Each robot has three large servo motors whose resolver sits bare on the rear face. It needs a lid that keeps out dust and water to IP67; 1,800 a year.

Take the centre of the motor's rear face as datum. The face is a 180 mm square with 36 mm cut off each corner, and has a 148 mm opening in its middle. The resolver, 52 mm across, stands 12 mm proud. Four M5 threads, 10 mm deep, lie 82 mm from the centre, at the middle of each side.

Four round channels, 22 mm wide, run along the motor on a 200 mm circle at 45°. A long key must still reach the mounting bolts through them. The gasket is 1.2 mm thick when squeezed and needs an unbroken ring at least 5 mm wide.

The four key channels bite into the corners, so a plain octagonal rim would leave the gasket open there. The wall follows each channel inwards instead and closes the ring, 5 mm wide.

At this volume a sand casting in A356 forms that wall without a costly die. The sides lean in by 2 mm for draft, the roof is 4 mm thick, and only the joint face, holes and screw seats are machined.

The screws do not pass through the full 45 mm height. Each sits in a niche open to the side, on a seat 7 mm above the joint, so a short M5 × 16 is enough and its thread gets almost 8 mm of hold.

The roof leaves about 30 mm over the resolver. It also carries a raised pad, 90 × 70 mm.

The part in CadQuery (millimetres):

```python
"""Large motor cover. z = 0 is its joint face, which the squeezed gasket holds 1.2 mm off the motor's rear face; +Z points away from the motor."""

import math
import cadquery as cq

SIDE, CORNER, COVER = 180, 36, 45  # the motor's square and its cut corners, and the cover's height
BOLT_CIRCLE, BOLT = 200, 12
SCREW_CIRCLE = SIDE - 16
SCREW_CLEAR = 5.5
CHANNEL = 1.5 * BOLT + 4  # the diameter of the flutes along a motor in which a key reaches its bolts
COVER_GRIP = 7  # under the heads of a motor cover's screws
COVER_PAD = (90, 70, 10)  # on the large covers


def octagon(level, grow=0):
    half = SIDE / 2 + grow
    cut = SIDE / 2 - CORNER + grow * math.tan(math.radians(22.5))
    corners = [(-half, -cut), (-cut, -half), (cut, -half), (half, -cut),
               (half, cut), (cut, half), (-cut, half), (-half, cut)]
    sketch = cq.Sketch().polygon(corners + corners[:1]).vertices().fillet(max(5 + grow, 2))
    return sketch.moved(cq.Location((0, 0, level)))


def pad_outline(level, grow=0):
    width, height, radius = COVER_PAD
    sketch = cq.Sketch().rect(width + 2 * grow, height + 2 * grow).vertices().fillet(radius + grow)
    return sketch.moved(cq.Location((0, 0, level)))


def lofted(*sketches):
    return cq.Workplane("XY").placeSketch(*sketches).loft(ruled=True)


def cover_pad(wall=0):
    return lofted(*(pad_outline(COVER - wall + rise, -wall - rise) for rise in (0, 1.5)))


def bosses(circle, angle, d, tip, start, end):
    """Four tapered bosses on a circle."""
    cone = cq.Solid.makeCone(d / 2, tip / 2, end - start, cq.Vector(0, 0, start))
    return cq.Workplane("XY").polarArray(circle / 2, angle, 360, 4).eachpoint(lambda loc: cone.moved(loc))


# The wall follows the motor's bolt channels, so the rim bears on the motor all the way round.
room = (
    lofted(octagon(-2, -5), octagon(COVER - 10, -7), octagon(COVER - 4, -13))
    .cut(bosses(SCREW_CIRCLE, 0, 24, 28, -3, COVER))
    .cut(bosses(BOLT_CIRCLE, 45, CHANNEL + 10, CHANNEL + 13, -3, COVER))
    .union(cover_pad(4))
)

skin = (
    lofted(octagon(-2), octagon(COVER - 8, -2), octagon(COVER, -10))
    .cut(bosses(BOLT_CIRCLE, 45, CHANNEL, CHANNEL + 4, -3, COVER + 1))
    .union(cover_pad())
)

# niches for the screw heads, open to the outside
run = 0.3 * SCREW_CIRCLE / 2
niche = (
    cq.Workplane("XY", origin=(1.15 * SCREW_CIRCLE / 2, 0, COVER_GRIP + 1.5))
    .slot2D(run + 14, 14)
    .workplane(offset=COVER + 1 - (COVER_GRIP + 1.5))
    .slot2D(run + 17, 17)
    .loft(ruled=True)
)
for k in range(4):
    skin = skin.cut(niche.rotate((0, 0, 0), (0, 0, 1), 90 * k))

casting = skin.cut(room)

joint_face = cq.Workplane("XY").circle(SIDE * 1.25 / 2).circle((SIDE - 50) / 2).extrude(-5)
screws = (
    cq.Workplane("XY")
    .polarArray(SCREW_CIRCLE / 2, 0, 360, 4)
    .circle(SCREW_CLEAR / 2)
    .extrude(COVER_GRIP + 1)
)
screw_seats = (
    cq.Workplane("XY", origin=(0, 0, COVER_GRIP))
    .polarArray(SCREW_CIRCLE / 2, 0, 360, 4)
    .circle(12 / 2)
    .extrude(3)
)

result = casting.cut(joint_face).cut(screws).cut(screw_seats)
```
